This is the lower half of the handle by which a window cleaning robot is pulled off the glass, with 85 N at y = -30 (mm from the robot's centre, y up, z out from the glass). It stands at (0, 9) in a round recess of the front, 40.2 across at its floor z = 65 and opening 4.4° a side, with 3.2 holes 13 from that centre on both axes and a 12.5 x 7 lead slot at (-9.3, 18.3), turned 45°; fingers need 18 above the front's rim at z = 70.6. A cap, hollow up to z = 101.5, meets it at z = 99.3, 47.4 wide with round ends about y = 21 and -77.7, and brings a tongue 42.3 wide and 1.5 deep, 4.8 bosses ending at z = 97 at y = 37, -30 and -80, and a 35 x 27 circuit board about (0, 17), underside z = 94; 50,000 a year.

The pull acts well outside the stem, so the part is a cantilever that must stay hollow for the board and its lead. I mould it in ABS, parted at the seam, with 2.4 mm walls; that leaves 42.6 mm inside for the cap's tongue. The stem takes the recess's own 4.4° taper, so it centres itself and leaves the mould easily. Its floor carries four bosses with pilots for 2.9 mm screws, and the lead slot.

Four long ribs, 1.5 mm thick at the top, run along the grip and down into the stem, ending short of the board. At the stem's edge the moment is 85 N x 19 mm = 1.6 N m. The ribs alone, 10 mm high with the floor, give 100 mm³, so 16 MPa, well under what ABS bears. Two cross ribs tie them together.

The underside lies at z = 91 and is rounded 6 mm for the fingers. Three screws reach the cap from below through recessed seats, so none shows from the front.

CAD program (CadQuery, mm):

```python
"""Handle shell."""

import math
import cadquery as cq

DRAFT, LEAST_DRAFT = 1, 0.6
RIB = 1.2
BOSS_D = 6.2
PILOT_D = 2.3
PILOT_DEPTH = 8.6
SMALL_BOSS_D = 4.8
SMALL_CLEAR_D = 2.5
GRIP_R, GRIP_TOP_Y, GRIP_END_Y = 23.7, 21, -77.7
GRIP_UNDER_Z, GRIP_ROUND, GRIP_SEAM_Z = 91, 6, 99.3
GRIP_WALL = 2.4
STEM_Y, STEM_Z, STEM_R, STEM_DRAFT = 9, 65, 20, 4.4
STEM_SCREWS = [(13, STEM_Y), (0, STEM_Y + 13), (-13, STEM_Y), (0, STEM_Y - 13)]
STEM_WAY, STEM_WAY_SLOT = (-9.3, STEM_Y + 9.3), (12.5, 7)  # passes the button lead's JST PHR-4 plug, 9.8 x 4.5
GRIP_SCREWS, GRIP_SEAT_Z, GRIP_BOSS_Z = [(0, 37), (0, -30), (0, -80)], 95.4, 97
GRIP_RIB_X, GRIP_RIB_Y, GRIP_RIB_Z, GRIP_RIB_T = (5.5, 12.5), (-45, -65), 101, 1.5


def slope(degrees):
    return math.tan(math.radians(degrees))


def posts(spots, root, tip, diameter, draft=LEAST_DRAFT):
    """Drafted bosses or cored pockets along z, of this diameter at the tip."""
    height = abs(tip - root)
    cone = cq.Solid.makeCone(
        diameter / 2 + height * slope(draft),
        diameter / 2,
        height,
        cq.Vector(0, 0, root),
        cq.Vector(0, 0, 1 if tip > root else -1),
    )
    return cq.Workplane("XY").pushPoints(spots).eachpoint(lambda loc: cone.moved(loc), True)


def ribs(spots, size_x, size_y, root, top):
    """Drafted ribs centred on the spots, of this size at the top."""
    spread = 2 * (top - root) * slope(LEAST_DRAFT)
    return (
        cq.Workplane("XY", origin=(0, 0, root))
        .pushPoints(spots)
        .rect(size_x + spread, size_y + spread)
        .extrude(top - root, taper=LEAST_DRAFT)
    )


def grip_body(inset):
    """Grip and stem below the seam, this far inside their outer face."""
    width = 2 * (GRIP_R - inset)
    stem = posts([(0, STEM_Y)], GRIP_UNDER_Z + GRIP_ROUND, STEM_Z + inset, 2 * (STEM_R - inset), STEM_DRAFT)
    return (
        cq.Workplane("XY", origin=(0, (GRIP_TOP_Y + GRIP_END_Y) / 2, GRIP_SEAM_Z))
        .slot2D(GRIP_TOP_Y - GRIP_END_Y + width, width, 90)
        .extrude(GRIP_UNDER_Z + inset - GRIP_SEAM_Z, taper=DRAFT)
        .faces("<Z")
        .edges()
        .fillet(GRIP_ROUND - inset)
        .union(stem)
    )


beam_start, beam_end = GRIP_RIB_Y[-1], STEM_Y - 7
beams = [(s * x, (beam_start + beam_end) / 2) for x in GRIP_RIB_X for s in (1, -1)]
beam_size = (GRIP_RIB_T, beam_end - beam_start)

webs = ribs([(0, y) for y in GRIP_RIB_Y], 2 * GRIP_R, RIB, GRIP_UNDER_Z, GRIP_BOSS_Z).union(
    ribs(beams, *beam_size, STEM_Z, GRIP_RIB_Z)
)

shell = (
    grip_body(0)
    .cut(grip_body(GRIP_WALL).cut(webs))
    .union(ribs(beams, *beam_size, GRIP_SEAM_Z, GRIP_RIB_Z))
)

# Stem bosses, with drafted holes for thread-forming screws and chamfers at their mouths
pilot_tip_d = PILOT_D - 2 * PILOT_DEPTH * slope(LEAST_DRAFT)
shell = (
    shell.union(posts(STEM_SCREWS, STEM_Z + 1, STEM_Z + PILOT_DEPTH, BOSS_D))
    .cut(posts(STEM_SCREWS, STEM_Z, STEM_Z + PILOT_DEPTH, pilot_tip_d))
    .cut(posts(STEM_SCREWS, STEM_Z, STEM_Z + 0.5, PILOT_D - 0.4, 45))
)

stem_way = (
    cq.Workplane("XY", origin=(0, 0, STEM_Z))
    .pushPoints([STEM_WAY])
    .slot2D(*STEM_WAY_SLOT, 45)
    .extrude(GRIP_WALL)
)
shell = shell.cut(stem_way)

# Grip bosses, with cored pockets for the screw heads
clearance = (
    cq.Workplane("XY", origin=(0, 0, GRIP_SEAT_Z))
    .pushPoints(GRIP_SCREWS)
    .circle(SMALL_CLEAR_D / 2)
    .extrude(GRIP_BOSS_Z - GRIP_SEAT_Z)
)
shell = (
    shell.union(posts(GRIP_SCREWS, GRIP_UNDER_Z + 1.5, GRIP_BOSS_Z, SMALL_BOSS_D + 2.8))
    .cut(posts(GRIP_SCREWS, GRIP_UNDER_Z - 0.5, GRIP_SEAT_Z, SMALL_BOSS_D))
    .cut(clearance)
)

result = shell
```
